Two identical pins, 600 a year, join the toggle of a bench crimping press between side plates that stand 52 mm apart, and each passes on 25 kN while it swings through about 30°, up to 1,000 times an hour, in greased bronze bushes of 20 mm bore and 10 mm length. Measured from the centre plane, the knee pin is held in a 10 mm thick connecting link and turns in bushes at 5.2 to 15.2 mm and 15.4 to 25.4 mm on each side; the ram pin is held in a fork 30.4 mm wide and turns in bushes at 15.4 to 25.4 mm. Link and fork each have a 20 mm hole and an M5 set screw that meets the pin at mid-length, square to the load.

One pin has to suit both joints, so I design it for the harder one, at the ram. There each bush takes 12.5 kN at 20.4 mm from the centre, and half the fork answers at 7.6 mm on average. That bends the pin with 12.5 kN x 12.8 mm = 160 N m, or about 205 N/mm² on 20 mm. I turn it from 42CrMo4, harden it through and grind it, since its surface also runs in the bushes.

The pin measures 19.96 mm, which leaves 0.04 mm to run in a 20 mm bore. At 51 mm long it stays clear of both side plates. The ends have 0.8 mm chamfers to enter the bushes.

A milled flat at mid-length, 8 mm long and about 1 mm deep, gives the set screw a seat, so that the pin can neither turn nor wander. It ends 4 mm from the centre, short of the nearest bush at 5.2 mm. It faces across the load, where it takes little from the bending strength. Its inside corners have a 0.5 mm radius against cracks in hardening.

CAD program (OpenSCAD, mm):

```openscad
// Toggle pin. Knee pin and ram pin: a set screw on the flat holds one in the connecting link, one in the fork. The flat faces across the load.

$fn = 96;

RUN = 0.04;
PIN_LEAD = 0.8;
ROOT_R = 0.5;  // inside corners of hardened pieces
GAP = 52;
TOGGLE_PIN_D = 20;
PIN_FLAT = TOGGLE_PIN_D / 2 - 1;
PIN_FLAT_L = 8;

module pin(d, length) {
    r = d / 2;
    h = length / 2;
    rotate_extrude()
        polygon([
            [0, -h], [r - PIN_LEAD, -h], [r, -h + PIN_LEAD],
            [r, h - PIN_LEAD], [r - PIN_LEAD, h], [0, h]
        ]);
}

module notch() {
    rotate([90, 0, 0])
        linear_extrude(2 * TOGGLE_PIN_D, center = true)
            offset(r = ROOT_R) offset(delta = -ROOT_R)
                translate([PIN_FLAT, -PIN_FLAT_L / 2])
                    square([TOGGLE_PIN_D - PIN_FLAT, PIN_FLAT_L]);
}

difference() {
    pin(TOGGLE_PIN_D - RUN, GAP - 1);
    notch();
}
```
